- Stops a battery cell from rattling in the frame of a hand tool.
- The cell is a cylinder 14.5 mm across, 21 g, held down by two hoops. When it touches their crowns, its lowest line is 1.05 mm above the frame's flat floor.
- Free floor between the hoops' two windows: 19.5 mm along the cell.
- The cell slides in endwise after this part is in place, so the part must stay put.
- Indoor temperatures, mild warmth while charging.
- 100,000 a year.

A soft part can push the cell against its hoops and take up the scatter in size, so this is adhesive-backed foam, die cut from sheet. At 1.5 mm thick it is squeezed to 1.05 mm, or by 30%.

The width follows from the cell's curve. At 2.5 mm from the centre line the cell's surface has risen by 0.45 mm, which is the whole squeeze, so foam beyond a width of 5 mm would not be pressed. The length of 16 mm leaves 1.75 mm to each window. Corners of R1 are less likely to lift as the cell slides over them.

CAD program (CadQuery, mm):

```python
"""Pad."""

import cadquery as cq

PAD_W = 5
PAD_L = 16
PAD_R = 1
PAD_T = 1.5

result = (
    cq.Workplane("XY")
    .box(PAD_W, PAD_L, PAD_T, centered=(True, True, False))
    .edges("|Z")
    .fillet(PAD_R)
)
```
